- Right half of a drone's tailplane, between the centre line and the right fin: 360 mm span, 126 mm chord, 17 mm thick, symmetrical section.
- Datum: leading edge at the centre line; x aft, y outboard, z up from mid-thickness.
- It is bonded to the left half over two carbon tubes: 10 mm at x 56, reaching 80 mm in, and 5 mm at x 11, running right through into the fin.
- The fin has a pocket for a joint 48 mm wide, 9 mm high and 16 mm deep, centred on x 46. An M3 screw enters from below at x 56, y 368.
- The elevator's hinge line is at x 89, from y 7 to 347. Nose radius 7.5 mm, swing ±25°. Hinge leaves at y 27, 117, 237 and 327.
- A 10 mm thick servo drives it at y 177 through a cover of 58 x 60 mm underneath. Its lead comes from the fin at x 34.
- Worst load: 58 N over both halves. Mass here upsets the balance.
- 40 a year, no moulds.

Light weight matters most, this far from the balance point. Sintered PA12 allows a 0.9 mm skin with servo bay and hinge seats printed in, and needs no mould.

The two halves form a beam held at the fins. At its middle the moment is 58 N x 0.72 m / 8 = 5.2 N·m. The 10 mm tube lies there, so the glued nylon joint need not carry it alone. A rib at y 79 supports the tube's end, and two more at y 150 and 290 hold the section. All three have windows.

The outer end carries a tongue of 48 x 9 x 16 mm with a heat-set M3 insert from below. An 11 x 6 mm passage through the tongue lets the servo's plug pass.

The cove leaves 0.5 mm round the elevator's nose. Blocks ahead of it hold the hinge leaves. Four posts tie the servo cover's landing to the upper skin. Behind the hinge line both ends are solid, 5.5 mm at the centre and 11.5 mm at the fin, since they stand alone beside the elevator.

The part in build123d (millimetres):

```python
"""Right tailplane. The brief's datum, the leading edge at the centre line, lies here at x 1854, y 0, z 554."""

import math
from functools import cache
from build123d import *

TAIL_WALL = 0.9
END_RIB = 2.0
BOND = 0.15
TAIL_Z = 554
TRAILING_EDGE = 0.8
TAILPLANE = (1854, 1980, 8.5)
TAILPLANE_END = 360
TAIL_SPAR = (5, 3)
TAIL_JOINER, TAIL_JOINER_REACH = (10, 8), 80
TAIL_SPAR_X, TONGUE_X, TONGUE, TONGUE_SCREW_X, TONGUE_WAY_X = 1865, 1900, (48, 9, 16), 1910, 1888
TONGUE_WAY = (11, 6)  # the servo's plug passes
TAILPLANE_RIBS = {TAIL_JOINER_REACH - 1: (1876, 1900), 150: (1876, 1924), 290: (1876, 1924)}  # y: window
SERVO_THICK = 10
SERVO_X = (-57, -27)
COVER_AT, COVER, COVER_SCREWS = (-42, 20), (58, 60), (50, 52)
HINGE_LEAVES = (-19, 11)
HINGE_WIDTH = 8
HINGE_LEAF = 1.4
HINGE_GAP = 0.5
ELEVATOR = dict(span=(-170, 170), nose=7.5, end=1.5, hinges=(60, -60, -150, 150), throw=25)
ELEVATOR_HORN = (1943, 177, TAIL_Z)
TAPPING_PILOT = 1.7
CUT = Mode.SUBTRACT


def spread(start, end, count):
    return [start + (end - start) * k / (count - 1) for k in range(count)]


def foil_point(u, lead, trail, over, under, camber):
    """u runs from -1 at the trailing edge, under the section and round its nose, to 1."""
    chord, f = trail - lead, u * u
    mean = 4 * camber * chord * (f * (1 - f) - 0.21)
    return Vector(lead + chord * f, 0, mean + 2.6 * (over if u > 0 else under) * u * (1 - f) + TRAILING_EDGE / 2 * u * f)


def foil(lead, trail, over, under, camber=0.0, wall=0.0):
    """An aerofoil in the XZ plane; with a wall, the outline inside that wall."""
    shape, end = (lead, trail, over, under, camber), 1.0
    while wall and (foil_point(end, *shape) - foil_point(-end, *shape)).Z < 2 * wall + TRAILING_EDGE:
        end -= 0.001
    points = []
    for u in spread(-end, end, 21):
        along = (foil_point(u + 0.001, *shape) - foil_point(u - 0.001, *shape)).normalized()
        points.append(foil_point(u, *shape) + Vector(along.Z, 0, -along.X) * wall)
    return Wire([Edge.make_spline(points, parameters=list(range(21))), Edge.make_line(points[-1], points[0])])


def tailplane_body(start, end, wall=0.0):
    lead, trail, half = TAILPLANE
    return Solid.extrude(Pos(0, start, TAIL_Z) * Face(foil(lead, trail, half, half, wall=wall)), (0, end - start, 0))


ALONG_Y = Rot(-90, 0, 0)
UPSIDE_DOWN = Rot(180, 0, 0)
RIB_PLANE = Plane.XZ.location
ELEVATOR_BAY = Pos(ELEVATOR_HORN)


def grid(length, width):
    return [(x, y) for x in (-length / 2, length / 2) for y in (-width / 2, width / 2)]


def block(xs, ys, zs, mode=Mode.ADD):
    with Locations((min(xs), min(ys), min(zs))):
        Box(*(abs(b - a) for a, b in (xs, ys, zs)), align=Align.MIN, mode=mode)


def barrel(d, start, end, mode=Mode.ADD):
    with Locations((0, 0, (start + end) / 2)):
        Cylinder(d / 2, abs(end - start), mode=mode)


def prism(sketch, start, end, mode=Mode.ADD):
    add([Solid.extrude(Pos(0, 0, start) * face, (0, 0, end - start)) for face in sketch.faces()], mode=mode)


def insert_hole(thread, length):
    """For a heat-set insert whose face lies at z = 0; drawn among a shell's cuts."""
    barrel(thread + 1, -length - 1.5, 0)


def rounded(size, radius, grow=0.0):
    with BuildSketch() as outline:
        RectangleRounded(size[0] + 2 * grow, size[1] + 2 * grow, radius + grow)
    return outline.sketch


def slot(start, end, height, middle=0.0, grow=0.0):
    with BuildSketch() as outline:
        with Locations(((start + end) / 2, middle)):
            SlotOverall(end - start + 2 * grow, height + 2 * grow)
    return outline.sketch


def shell(skin, room, ribs, cuts, pads=None):
    """A printed shell: its skin, hollowed except for the ribs, with pads added and then the cuts made."""
    with BuildPart() as hollow:
        add(room)
        add(ribs.part, mode=CUT)
    with BuildPart() as piece:
        add(skin)
        add(hollow.part, mode=CUT)
        if pads:
            add(pads.part)
        add(cuts.part, mode=CUT)
    return piece.part


def hinge_zone(surface, grow=0.0, longer=None):
    """The room of a control surface in its bay's frame: round about the hinge, open to the rear."""
    radius, longer = surface["nose"] + grow, grow if longer is None else longer
    with BuildPart() as zone:
        with BuildSketch(Plane.XZ.offset(longer - surface["span"][0])):
            add(slot(-radius, 90, 2 * radius))
        extrude(amount=surface["span"][0] - surface["span"][1] - 2 * longer)
    return zone.part


def hinge_ribs(surface, wall):
    """The cove's wall, and a block for each hinge's fixed leaf."""
    add(hinge_zone(surface, HINGE_GAP + wall, surface["end"] + END_RIB))
    for y in surface["hinges"]:
        block((HINGE_LEAVES[0] - 1.4, 0), (y - HINGE_WIDTH + 1, y + HINGE_WIDTH - 1), (-14, 14))


def leaf_slot(y, end, play=BOND):
    half, high = HINGE_WIDTH / 2 + play, HINGE_LEAF / 2 + BOND
    block((0, end + math.copysign(2 * BOND, end)), (y - half, y + half), (-high, high))


def hinge_cuts(surface):
    add(hinge_zone(surface, HINGE_GAP, surface["end"]))
    first, *others = surface["hinges"]
    leaf_slot(first, HINGE_LEAVES[0])
    for y in others:
        leaf_slot(y, HINGE_LEAVES[0], surface["end"] - HINGE_GAP)


def bay_ribs(hand):
    """The landing of a servo cover, with four posts that tie it to the far skin"""
    with Locations((COVER_AT[0], hand * COVER_AT[1])):
        prism(rounded(COVER, 3, 1.6), -20, -SERVO_THICK / 2 + 1.5)
        with Locations(grid(*COVER_SCREWS)):
            barrel(5.6, -10, 20)


def bay_cuts(hand):
    with Locations((COVER_AT[0], hand * COVER_AT[1])):
        prism(rounded(COVER, 3, 0.3), -20, -SERVO_THICK / 2)
        with Locations(grid(*COVER_SCREWS)):
            barrel(TAPPING_PILOT, -10, 2)
    block((SERVO_X[0] - 6.5, SERVO_X[1] + 6.5), (-2 * hand, 42 * hand), (-10, -2))


def rib_cut(sketch, start, end, mode=Mode.ADD):
    with Locations(RIB_PLANE):
        prism(sketch, -end, -start, mode)


def tongue_way():
    return slot(TONGUE_WAY_X - TONGUE_WAY[0] / 2, TONGUE_WAY_X + TONGUE_WAY[0] / 2, TONGUE_WAY[1], TAIL_Z)


def tongue_outline(grow=0.0):
    return slot(TONGUE_X - TONGUE[0] / 2, TONGUE_X + TONGUE[0] / 2, TONGUE[1], TAIL_Z, grow)


@cache
def make_right_tailplane():
    with BuildPart() as ribs:
        for y in TAILPLANE_RIBS:
            block((1800, 2000), (y - 1, y + 1), (TAIL_Z - 20, TAIL_Z + 20))
        with Locations(ELEVATOR_BAY):
            hinge_ribs(ELEVATOR, TAIL_WALL)
            bay_ribs(1)
        for ys in ((0, 6), (TAILPLANE_END - 12, TAILPLANE_END)):
            block((ELEVATOR_HORN[0], 2000), ys, (TAIL_Z - 20, TAIL_Z + 20))
    with BuildPart() as pads:
        rib_cut(tongue_outline(), TAILPLANE_END, TAILPLANE_END + TONGUE[2])
        chamfer(pads.faces().sort_by(Axis.Y)[-1].edges(), 0.8)
    with BuildPart() as cuts:
        with Locations(ELEVATOR_BAY):
            hinge_cuts(ELEVATOR)
            bay_cuts(1)
        for y, window in TAILPLANE_RIBS.items():
            rib_cut(slot(*window, 9, TAIL_Z), y - 2, y + 2)
        with Locations(Pos(TAIL_SPAR_X, 0, TAIL_Z) * ALONG_Y):
            barrel(TAIL_SPAR[0] + 2 * BOND, -1, TAILPLANE_END + 1)
        with Locations(Pos(TONGUE_SCREW_X, 0, TAIL_Z) * ALONG_Y):
            barrel(TAIL_JOINER[0] + 2 * BOND, -1, TAIL_JOINER_REACH + 1)
        rib_cut(tongue_way(), TAILPLANE_END - 4, TAILPLANE_END + TONGUE[2] + 1)
        with Locations(Pos(TONGUE_SCREW_X, TAILPLANE_END + TONGUE[2] / 2, TAIL_Z - TONGUE[1] / 2) * UPSIDE_DOWN):
            insert_hole(3, 6)
    room = tailplane_body(END_RIB, TAILPLANE_END - END_RIB, TAIL_WALL)
    return shell(tailplane_body(0, TAILPLANE_END), room, ribs, cuts, pads)


result = make_right_tailplane()
```
